A gripper for concrete test cubes has two jaws. This part carries the rubber-faced pad and passes its force to a moving steel plate.

- Datum: the tool flange's centre; y sideways, z outward. The part lies on the plate's outer face.
- Plate: 8 mm thick, flat from z = 79 to 132 and 80 mm wide there, with four M6 tapped holes at y = ±11 and ±33, z = 124.
- Three M6 screw heads, 10 mm across and 6 mm high, stand out of the plate at y = 9, 21 and 33, z = 108.
- Below z = 79 a valve and rod ends need the room.
- Pad: 80 × 34 mm, centred at z = 186 on the inner face, held by four M4 screws at ±22 and ±7 mm from its centre. They reach 11 mm into this part.
- Load: the cube pushes the pad outward with 835 N.
- Wet, gritty concrete.
- Yearly quantity: 3,000.

The pad sits 62 mm beyond the fixing screws, so the cube tries to lever the jaw off its plate. A tongue at the lower edge reaches down to z = 82 and bears on the plate. The screws then share 835 × 104/42 = 2,070 N, or about 520 N each. Without the tongue the edge would lie at z = 91, and they would share 2,400 N.

The jaw is a 12 mm plate, milled from 6061-T6 bar and anodised against scratches from grit. That thickness takes the M4 threads of the pad and lets the M6 heads sink 7 mm. Three pockets of 11 × 6.5 mm on the inner face clear the heads on the steel plate, so the jaw lies flat.

It is 90 mm wide and ends at z = 204, just past the pad. At the screw line the bending is 835 × 0.062 = 52 N m. With the counterbores taken off the full thickness, 46 mm of width remains, which gives 47 MPa.

The model, in build123d:

```python
"""Jaw, drawn lying flat: x is the brief's y, y is the brief's z, and z rises from the face that lies on the steel plate, here called the yoke."""

import math
from typing import NamedTuple
from build123d import *

class Holes(NamedTuple):
    """Like holes in the face that looks along `face` at `level`; points are on the piece's other two axes, in the order x, y, z."""
    face: str
    level: float
    points: list
    d: float
    depth: float
    kind: str = "drill"  # drill, tap, ream, mill (a circled pocket) or fit (a finished seat)
    blind: bool = False
    sink: tuple = ()  # a counterbore's diameter and depth; depth counts from the face


def grid(us, vs):
    return [(u, v) for u in us for v in vs]


def both(size, middle=0):
    return middle - size, middle + size


PITCH = {3: 0.5, 4: 0.7, 5: 0.8, 6: 1, 8: 1.25, 10: 1.5, 12: 1.75, 14: 2, 16: 1.5, 25: 1.5}  # ISO 261; M16 and M25 are gland threads to EN 60423
CLEAR = {3: 3.4, 4: 4.5, 5: 5.5, 6: 6.6, 8: 9, 10: 11, 12: 13.5, 14: 15.5}  # ISO 273, medium
RUN_OUT = 3  # pitches that a blind tap hole is drilled past its thread
LEAD_IN = 0.5
GASKET = 1.2
BODY_HALF = (50, 40)
END_CAP_THICK = 10
CAP_X = BODY_HALF[0] + GASKET, BODY_HALF[0] + GASKET + END_CAP_THICK
YOKE_THICK = 8
YOKE_X = CAP_X[1], CAP_X[1] + YOKE_THICK  # what moves with a jaw is dimensioned shut
RAIL_Y = 21
SLIDE_X = (-48, YOKE_X[0])
JAW_Z, JAW_HALF, JAW_THICK, JAW_CORNER, JAW_TONGUE = (91, 204), 45, 12, 13, (16, 10, 82)  # the tongue's half width at its root and tip, and its tip
PAD_AT = 186
SLIDE_TAPS = Holes("+X", SLIDE_X[1], grid([108], (-12, 0, 12)), 6, 14, "tap", True)
YOKE_SCREWS = [(RAIL_Y + y, z) for z, y in SLIDE_TAPS.points]
YOKE_TAPS = Holes("+Z", YOKE_THICK, grid((-33, -11, 11, 33), [124]), 6, YOKE_THICK, "tap")
JAW_HOLES = Holes("+Z", JAW_THICK, YOKE_TAPS.points, CLEAR[6], JAW_THICK, sink=(11, 7))
JAW_POCKETS = Holes("-Z", 0, YOKE_SCREWS, 11, 6.5, blind=True)  # for the heads of the yoke's screws
PAD_SCREWS = grid(both(22), both(7))
PAD_TAPS = Holes("+Z", JAW_THICK, [(u, v + PAD_AT) for u, v in PAD_SCREWS], 4, JAW_THICK, "tap")


def way(face):
    return Vector(*(float(face[0] + "1") * (axis == face[1]) for axis in "XYZ"))


def spot(face, level, point=(0, 0)):
    place = list(point[:2])
    place.insert("XYZ".index(face[-1]), level)
    return Vector(*place)


def seat(face, level, point=(0, 0), turn=0):
    """The place on a face at which z points out of it."""
    return Location(Plane(spot(face, level, point), x_dir=(0, 1, 0) if face[1] == "X" else (1, 0, 0), z_dir=way(face))) * Rot(0, 0, turn)


def tangents(circles):
    """Where a band, led anticlockwise round circles (u, v, r), meets and leaves each; a negative r is a hollow."""
    normals = []
    for (u, v, r), (u2, v2, r2) in zip(circles, circles[1:] + circles[:1]):
        angle = math.atan2(v2 - v, u2 - u) - math.acos((r - r2) / math.hypot(u2 - u, v2 - v))
        normals.append(angle)
    return [(normals[k - 1], normals[k]) for k in range(len(circles))]


def outline(circles, axis="Z", level=0):
    """The face inside that band, square to the axis at that level."""
    if len(circles) == 1:
        return Face(Wire.make_circle(circles[0][2], Plane(seat("+" + axis, level, circles[0], 15))))
    arcs, ends = [], []
    for (u, v, r), (a, b) in zip(circles, tangents(circles)):
        sweep = (b - a) % math.tau if r > 0 else -((a - b) % math.tau)
        points = [spot(axis, level, (u + r * math.cos(t), v + r * math.sin(t))) for t in (a, a + sweep / 2, b)]
        arcs.append([Edge.make_three_point_arc(*points)] if r else [])
        ends.append(points[::2])
    return Face(Wire([edge for k, arc in enumerate(arcs) for edge in (*arc, Edge.make_line(ends[k][1], ends[(k + 1) % len(ends)][0]))]))


def cornered(corners):
    """The circles of a polygon whose corners (u, v) or (u, v, radius) are sharp or rounded."""
    if sum(a[0] * b[1] - b[0] * a[1] for a, b in zip(corners, corners[1:] + corners[:1])) < 0:
        corners = corners[::-1]
    circles = []
    for before, corner, after in zip(corners[-1:] + corners, corners, corners[1:] + corners[:1]):
        here, r = Vector(*corner[:2]), sum(corner[2:])
        a, b = (Vector(*before[:2]) - here).normalized(), (Vector(*after[:2]) - here).normalized()
        centre = here + (a + b) * (r / abs(a.cross(b).Z)) if r else here
        circles.append((centre.X, centre.Y, math.copysign(r, b.cross(a).Z)))
    return circles


def turned(profile, at=Location()):
    """A profile of (radius, z) corners, revolved about the z of that place."""
    return Solid.revolve(outline(cornered(profile), "Y"), 360, Axis.Z).moved(at)


def cut(*tools):
    add(list(tools), mode=Mode.SUBTRACT)


def tap_drill(d):
    return round(d - PITCH[d] + 0.01, 1)


def hole_shape(h):
    r, sunk = h.d / 2, h.sink[1] if h.sink else 0
    mouth = [(h.sink[0] / 2, 0), (h.sink[0] / 2, -sunk)] if h.sink else []
    mouth += [(r + LEAD_IN, -sunk), (r, -sunk - LEAD_IN)] if h.kind == "fit" else [(r, -sunk)]
    foot = [(0, -h.depth)]
    if h.blind and h.kind in ("tap", "ream"):
        core, deep = (tap_drill(h.d) / 2, h.depth + RUN_OUT * PITCH[h.d]) if h.kind == "tap" else (r - 0.1, h.depth + 0.6)
        foot = [(core, -h.depth), (core, -deep), (0, -deep - core * math.tan(math.radians(20)))]
    return turned([(0, 0), *mouth, (r, -h.depth), *foot])


def drill(*patterns):
    for h in patterns:
        shape = hole_shape(h)
        cut(*[shape.moved(seat(h.face, h.level, p, 7)) for p in h.points])


JAW_SIDE = [(*JAW_TONGUE[1:], 3), (JAW_TONGUE[0], JAW_Z[0], 9), *[(JAW_HALF, z, JAW_CORNER) for z in JAW_Z]]
JAW_OUTLINE = cornered(JAW_SIDE + [(-y, *rest) for y, *rest in JAW_SIDE[::-1]])

with BuildPart() as jaw:
    extrude(outline(JAW_OUTLINE), JAW_THICK, dir=(0, 0, 1))
    drill(JAW_HOLES, JAW_POCKETS, PAD_TAPS)

result = jaw.part
```
